Each of two bevel shafts in a robot's wrist runs in a pair of angular-contact bearings, 15 × 32 × 9 mm, whose outer rings rest on both sides of a housing shoulder 11 mm wide and 28 mm in bore. One ring of this kind separates the two inner rings on the 15 mm shaft, and another fills the 11 mm from the outer bearing to the hub beyond it; an M5 end screw clamps the whole stack with up to 10 kN. The inner rings' faces are 20.4 mm across, the pair is matched so that its light preload appears when both spacings are equal, and 1200 pieces are needed a year.

The bearing pair brings its own preload, so the ring must only repeat the width of the housing's shoulder. Its length of 11 mm is therefore ground after turning; a turned face alone could add play or overload the balls. The second place asks for the same length, so one piece serves both.

The outside is 20 mm, just within the inner ring's face, and turns 4 mm clear of the shoulder's bore. The bore is 15.1 mm and slides over the shaft without taking part in centring.

With 0.3 mm chamfers, about 100 mm² of face remains. The end screw's 10 kN is then 100 MPa, which C45 bears without hardening. The chamfers also keep burrs from tilting a bearing. The ring is blackened against rust in storage.

The part in FreeCAD (millimetres):

```python
"""Spacer."""

import FreeCAD as App
import Part
from FreeCAD import Vector

BEVEL_BEARING = (15, 32, 9)  # 7002 AC-2RS
SPACER_LENGTH = 11
COLLAR_D = 20

bore = (BEVEL_BEARING[0] + 0.1) / 2

spacer = Part.makeCylinder(COLLAR_D / 2, SPACER_LENGTH).cut(Part.makeCylinder(bore, SPACER_LENGTH))
rims = [e for e in spacer.Edges if isinstance(e.Curve, Part.Circle)]
spacer = spacer.makeChamfer(0.3, rims)

result = spacer
Part.show(result)
```
